Three connections cross the rear end of a motor winding, each from one coil to the coil opposite. Design the conductor; 6,000 a year.

- Coil tails: flat copper, 1.4 mm thick radially and 8 wide. With the coil's centre line as x and the motor's axis as origin, a tail stands at x = 67.7, y = -13.3. The partner is turned by 180°.
- Tails of the coils between stand on the same circle and must not be touched; their nearest corners are at radius 67.6.
- The resin round everything has a bore of 49.5 mm radius, which stays open.
- The three conductors lie behind each other at a pitch of 3.5 mm.
- 52 A continuous, 130 A peak. Brazed.

The way round has to pass five other tails, so the conductor runs inside their circle: a half ring from radius 53 to 61. That leaves over 6 mm to the tails and 3.5 mm of resin towards the open bore.

It is flat copper, 1.5 mm thick, so the three lie behind each other with 2 mm between. The band's 8 × 1.5 = 12 mm² is slightly more than the tail's 11.2 and carries 52 A at 4.3 A/mm².

An ear at each end reaches outward to its tail, with a slot of 1.6 × 8.2 mm, 0.1 mm of play all round for the braze. The slots lie outside the band, so they take nothing from its section. A half ring wastes much sheet and would need a large die; at this number it is laser-cut and tumbled.

The part in FreeCAD (millimetres):

```python
"""Phase jumper."""

import math
import FreeCAD as App
import Part
from FreeCAD import Vector

SLOTS = 12
SLOT_STEP = 360 / SLOTS
TOOTH_W = 17
FILM = 0.5
WIRE_W = 8
WIRE_T = 1.4
COIL_FROM = 67
COIL_PLAY = 0.3
COIL_R = TOOTH_W / 2 + FILM + COIL_PLAY + WIRE_W / 2  # centre line of a coil's nose
LINK_T = 1.5
LINK_PLAY = 0.1
LINK_RIM = 3.2
JUMPER_BAND = (53, 61)
INNER_END = (COIL_FROM + WIRE_T / 2, -COIL_R)  # where a coil's tails stand, its tooth lying on x


def polar(radius, angle):
    a = math.radians(angle)
    return Vector(radius * math.cos(a), radius * math.sin(a), 0)


def make_link(band, tail, teeth, thickness):
    """A copper arc with a slotted ear over the tail of each of the teeth that it joins."""
    (inner, outer), (x, y) = band, tail
    reach = WIRE_T / 2 + LINK_PLAY + LINK_RIM
    middle = (inner + outer) / 2
    start = math.degrees(math.asin(y / middle))
    end = start + teeth[-1] * SLOT_STEP
    low, high = min(x - reach, middle - 1), max(x + reach, middle - 1)

    # arc with round ends
    half = (outer - inner) / 2
    start_tip = polar(middle, start) + polar(half, start - 90)
    end_tip = polar(middle, end) + polar(half, end + 90)
    arcs = [
        Part.Arc(polar(outer, start), polar(outer, (start + end) / 2), polar(outer, end)),
        Part.Arc(polar(outer, end), end_tip, polar(inner, end)),
        Part.Arc(polar(inner, end), polar(inner, (start + end) / 2), polar(inner, start)),
        Part.Arc(polar(inner, start), start_tip, polar(outer, start)),
    ]
    outline = Part.Wire([arc.toShape() for arc in arcs])
    link = Part.Face(outline).extrude(Vector(0, 0, thickness))

    # ear and its slot, for a tooth lying on x
    ear_w = WIRE_W + 2 * (LINK_PLAY + LINK_RIM)
    ear = Part.makeBox(high - low, ear_w, thickness, Vector(low, y - ear_w / 2, 0))
    upright = [e for e in ear.Edges if e.BoundBox.ZLength > thickness / 2]
    ear = ear.makeFillet(2, upright)
    slot_l = WIRE_T + 2 * LINK_PLAY
    slot_w = WIRE_W + 2 * LINK_PLAY
    slot = Part.makeBox(slot_l, slot_w, thickness + 2, Vector(x - slot_l / 2, y - slot_w / 2, -1))

    for tooth in teeth:
        turn = (Vector(0, 0, 0), Vector(0, 0, 1), tooth * SLOT_STEP)
        link = link.fuse(ear.rotated(*turn)).cut(slot.rotated(*turn))
    return link.removeSplitter()


jumper = make_link(JUMPER_BAND, INNER_END, (0, SLOTS // 2), LINK_T)

result = jumper
Part.show(result)
```
